Below a robot's wrist, a level piece carries the drive that turns the gripper; positions are from that drive's vertical axis on the piece's upper face, with x to the right and y to the rear. On the face stand the drive's 46 mm square case (36 mm spigot 2.1 mm long, which clamps the bearing and keeps the case 0.1 mm off the face, M3 screws on a 36 mm square reaching 6.4 mm in, bearing 20 x 36 x 8, seal 25 x 32 x 4, shaft going down) and the foot of a wrist plate, 50 wide and 16 thick, centred on y -51, with M4 threads at x ±12 and 3 mm dowel holes at x -20.5 and 0. The wrist turns the piece with up to 6.6 N m about the y direction, cable holders are screwed to its right side with M3 at y -51, -10 and 10, 4 and 11 mm below the upper face, and when the tool is lifted a bracket with its cables swings through the space right of x 2 between y -42 and -24. Yearly need: 50.

The plate doubles as the bearing's housing, so its thickness is 2 mm of spigot, 8 of bearing, 4.5 of seal and a 1.5 mm lip: 16 mm. It is 50 mm wide like the wrist plate and 83 mm long, from that plate's front to just behind the drive's case.

The swinging bracket needs a notch in the right side, which leaves a waist 27 mm wide. The wrist's torque twists the plate there: 6,600 / (0.24 x 27 x 16²) = 4 MPa, which 6061 carries easily. The notch's corners have a 4 mm radius for the cutter.

Two M4 screws come from below, with 8 mm under their heads, and two pressed dowels set the wrist plate's place and direction in plan; the upper face sets it square to the roll axis. Upper face, seats and dowel holes are therefore machined in one set-up. The M3 holes in the right side are about 6 mm deep and stop short of the bearing's seat. The plate is milled and anodised.

CAD program (CadQuery, mm):

```python
"""Roll plate."""

from math import ceil, radians, tan
import cadquery as cq

PITCH = {3: 0.5}
CLEARANCE = {4: 4.5}
COUNTERBORE = {4: 8}
DRILL_POINT = 140
EDGE = 0.5  # chamfer on outer edges and at the mouths of seats
LEAD = 0.3  # chamfer on spigots and small bores
TIGHT = {3: 3 - 0.02}  # reamers for the end of a dowel that is pressed in
WRIST_PLATE_Y = -59  # front face
CUP_L = 22.1
BEARING_OD, BEARING_B = 36, 8
CASE_SPIGOT = 2
SEAL_SEAT = 4.5
SEAL_LIP = 1.5
CUP_Z = 1
SHAFT, SEAL = 25, 32
MOTOR_NECK = 5.5
BOLT, BOLT_L, BOLT_SQUARE = 3, 35, 36
BEARING_Z = -CASE_SPIGOT - BEARING_B
T = SEAL_LIP + SEAL_SEAT - BEARING_Z  # thickness of the carrying link
MOTOR_Z = CUP_Z + CUP_L + MOTOR_NECK  # the wave generator's hub lies on the motor shaft's shoulder
BOLT_IN = BOLT_L - MOTOR_Z
WRIST_W = 50
WRIST_SCREWS, WRIST_DOWELS, WRIST_GRIP = (-12, 12), (-20.5, 0), 8
ROLL_BACK, WAIST_X, WAIST_FROM, WAIST_TO, WAIST_R, ROLL_R = 24, 2, -42, -24, 4, 2  # with the tool lifted, the forearm's last bracket and its cables lie in the waist
SHEET = 2.28
BRACKET_HOLES = (9, 16)
BRACKET_SCREW_IN = 6 - SHEET
ROLL_BRACKETS, ROLL_BRACKET_RISE = (-51, -10), 5  # on the roll plate's side, behind the connectors of wrist and roll
HOLDER_Y, HOLDER_T = 10, 4


def turned(*points):
    """A round cutter that goes down from the origin, from its (radius, z) profile."""
    return cq.Workplane("XZ").polyline(points).close().revolve(360, (0, 0), (0, 1)).val()


def drill_tip(d):
    return d / 2 / tan(radians(DRILL_POINT / 2))


def thread_depth(d, screw_in):
    return ceil(2 * (screw_in + 1.5 * PITCH[d])) / 2


def tapped(d, screw_in):
    """A blind thread for a screw that goes in so far."""
    depth = thread_depth(d, screw_in)
    core = d - PITCH[d]
    drilled = depth + 2 * PITCH[d]
    return turned((0, 0), (d / 2, 0), (d / 2, -depth), (core / 2, -depth),
                  (core / 2, -drilled), (0, -drilled - drill_tip(core)))


def reamed(d, pin_in):
    """A blind dowel hole for a pin that goes in so far."""
    core = round(d - 0.2, 1)
    depth, drilled = pin_in + 0.5, pin_in + 1.5
    return turned((0, 0), (d / 2 + LEAD, 0), (d / 2, -LEAD), (d / 2, -depth), (core / 2, -depth),
                  (core / 2, -drilled), (0, -drilled - drill_tip(core)))


def bearing_seat():
    """Seats of bearing and seal, and the shaft's opening."""
    bearing, seal, shaft = BEARING_OD / 2, SEAL / 2, (SHAFT + 1) / 2
    return turned((0, 0), (bearing + EDGE, 0), (bearing, -EDGE), (bearing, BEARING_Z),
                  (seal + LEAD, BEARING_Z), (seal, BEARING_Z - LEAD), (seal, BEARING_Z - SEAL_SEAT),
                  (shaft, BEARING_Z - SEAL_SEAT), (shaft, -T), (0, -T))


def placed(cutter, plane, points):
    return cq.Workplane(plane).pushPoints(points).eachpoint(lambda at: cutter.moved(at), True)


wrist_y = WRIST_PLATE_Y + T / 2
top = cq.Plane.named("XY")
underside = cq.Plane(origin=(0, wrist_y, -T), xDir=(1, 0, 0), normal=(0, 0, -1))
side = cq.Plane(origin=(WRIST_W / 2, 0, ROLL_BRACKET_RISE), xDir=(0, 0, -1), normal=(1, 0, 0))

waist = (
    cq.Workplane("XY", origin=(WAIST_X, WAIST_FROM, -T))
    .box(WRIST_W, WAIST_TO - WAIST_FROM, T, centered=False)
    .edges("|Z").fillet(WAIST_R)
)
plate = (
    cq.Workplane("XY", origin=(0, WRIST_PLATE_Y, -T))
    .box(WRIST_W, ROLL_BACK - WRIST_PLATE_Y, T, centered=(True, False, False))
    .edges("|Z").fillet(ROLL_R)
    .cut(waist)
    .faces("|Z").edges().chamfer(EDGE)
)

# bearing, seal and the threads of the case's screws
bolts = [(i * BOLT_SQUARE / 2, k * BOLT_SQUARE / 2) for i in (-1, 1) for k in (-1, 1)]
plate = plate.cut(cq.Workplane(obj=bearing_seat()))
plate = plate.cut(placed(tapped(BOLT, BOLT_IN), top, bolts))

# dowels and screws of the wrist plate
plate = plate.cut(placed(reamed(TIGHT[3], 5), top, [(x, wrist_y) for x in WRIST_DOWELS]))
plate = (
    plate.copyWorkplane(cq.Workplane(underside))
    .pushPoints([(x, 0) for x in WRIST_SCREWS])
    .cboreHole(CLEARANCE[4], COUNTERBORE[4], T - WRIST_GRIP)
)

# brackets and holder on the side
plate = plate.cut(placed(tapped(3, BRACKET_SCREW_IN), side, [(hole, y) for y in ROLL_BRACKETS for hole in BRACKET_HOLES]))
plate = plate.cut(placed(tapped(3, 8 - HOLDER_T), side, [(hole, HOLDER_Y) for hole in BRACKET_HOLES]))

result = plate
```
